Hidden behind an RF generator's front panel, this piece carries that panel and the controls, and joins the case at the front.

In mm from the panel's middle; depths from its back:
- Front panel: M4 screws at x ±50.8 and ±177.8, y ±72.
- Case: walls 417 apart, covers 167.8 apart. Their M4 screws enter at depth 10.5: sides y ±45, top x ±50.8 and ±152.4, bottom x ±60 and ±160.
- Directly behind the panel: a 132 x 36 window at (-91.5, 38.5), and key flanges, 38.5 x 21, at (-137, 0), (-46, 0), (136, 0) and (136, 38.5).
- Encoder bush, 9 across, at (-91.5, 0); support it sideways.
- Display board on eight posts, 4.2 across: x -137, -91.5, -30, 136; y -21, 65.
- Handle screw heads, 7 across, at (±201, ±63.5). Each handle pulls 300 N.
- Seams must conduct. 600 yearly.

Screws arrive from the front and from all four sides, so this is a shallow pan with a flange along each edge. It is laser cut and bent from 2 mm 5052 aluminium, which needs no dedicated die at 600 a year, and chromated so that its seams conduct.

The flanges are 21 mm deep, which puts the case screws in their middle. They stop 4 mm short of the corners, so neighbouring bends don't meet. An M4 thread cut in 2 mm sheet would have under three turns, so the holes are 5.4 mm, for pressed-in nuts.

If the two screws of one side flange took a handle's whole pull, each would carry 150 N, or 150 / 8.8 = 17 MPa in shear.

The window's cutout leaves 2 mm all round, those of the keys at least 2.5 mm. A 9.2 mm hole steadies the encoder's bush against side loads. Holes of 8 mm let the handle screws' heads through, so they clamp the front panel alone. These holes reach 0.5 mm into the side bends, and bending would pull them out of round if they were laser cut to size. So they are laser cut as 3 mm pilot holes and drilled out to 8 mm after bending.

CAD program (build123d, mm):

```python
"""Sub panel."""

from build123d import *

PANEL_SCREWS = [(x, y) for x in (-177.8, -50.8, 50.8, 177.8) for y in (-72, 72)]
HANDLE_PITCH = (402, 127)
HANDLE_D = 8
DISPLAY_AT, KNOB_AT = (-91.5, 38.5), (-91.5, 0)
KEYS = [(-137, 0), (-46, 0), (136, 38.5), (136, 0)]  # mode, step, RF on, RF off
BODY_W = 424.5
BODY_H = 170.8
SHEET = 2
COVER_T = 1.5
BEND_R = 2
FLANGE = 21
COVER_PLAY = 0.25
PAN_W, PAN_H = BODY_W - 2 * (COVER_T + COVER_PLAY + SHEET), BODY_H - 2 * COVER_T
COVER_SCREW_X = (-152.4, -50.8, 50.8, 152.4)
FLOOR_SCREW_X = (-160, -60, 60, 160)
CORNER_SCREW_Z = (-45, 45)
CLINCH_HOLE = 5.4
FRONT_POSTS, FRONT_POST = [(x, y) for x in (-137, KNOB_AT[0], -30, 136) for y in (-21, 65)], (4.2, 14)
DISPLAY_CUTOUT = (136, 40)
KEY_CUTOUT = (44, 26)
ENCODER_SEAT = 9.2


def grid(dx, dy, centre=(0, 0)):
    return [(centre[0] + i * dx / 2, centre[1] + j * dy / 2) for i in (-1, 1) for j in (-1, 1)]


FLIP = Rot(0, 180, 0)
UPRIGHT = Rot(90, 0, 0)


def flange_nuts(side):
    """Nut seats inside the four flanges of an end panel; side is the way that they point along z."""
    seats = [(turn, x, PAN_H) for turn, row in ((0, COVER_SCREW_X), (180, FLOOR_SCREW_X)) for x in row]
    seats += [(turn, x, PAN_W) for turn in (90, 270) for x in CORNER_SCREW_Z]
    return [Rot(0, 0, turn) * Pos(x, size / 2 - SHEET, side * FLANGE / 2) * UPRIGHT for turn, x, size in seats]


STAND = (Align.CENTER, Align.CENTER, Align.MIN)
CUT = Mode.SUBTRACT


def block(size, z=0, at=((0, 0),), mode=Mode.ADD):
    with Locations((0, 0, z)), Locations(*at):
        Box(*size, align=STAND, mode=mode)


def holes(d, at=((0, 0),), depth=None):
    with Locations(*at):
        Hole(d / 2, depth)


def channel(width, leg, length, t):
    """Sheet bent to a U that opens toward +z and runs along y."""
    with BuildPart() as part:
        with BuildSketch(Plane.XZ) as section:
            Rectangle(width, leg, align=(Align.CENTER, Align.MIN))
            fillet(section.vertices().group_by(Axis.Y)[0], BEND_R + t)
            with Locations((0, t)):
                RectangleRounded(width - 2 * t, 2 * leg, BEND_R, align=(Align.CENTER, Align.MIN), mode=CUT)
        extrude(amount=length / 2, both=True)
    return part.part


def pan(side):
    """An end panel with four flanges and their nut holes."""
    bends = 2 * (BEND_R + SHEET)
    with BuildPart() as part:
        with Locations(Rot() if side > 0 else FLIP):
            add(channel(PAN_W, FLANGE, PAN_H - bends, SHEET))
            add(channel(PAN_H, FLANGE, PAN_W - bends, SHEET), rotation=(0, 0, 90))
        holes(CLINCH_HOLE, flange_nuts(side), SHEET)
    return part.part


with BuildPart() as part:
    add(pan(-1))
    block((*DISPLAY_CUTOUT, SHEET), -SHEET, [DISPLAY_AT], CUT)
    block((*KEY_CUTOUT, SHEET), -SHEET, KEYS, CUT)
    holes(ENCODER_SEAT, [KNOB_AT], SHEET)
    holes(HANDLE_D, grid(*HANDLE_PITCH), SHEET)  # laser cut at 3 mm, drilled out after bending
    holes(CLINCH_HOLE, PANEL_SCREWS, SHEET)
    holes(FRONT_POST[0], FRONT_POSTS, SHEET)

result = part.part
```
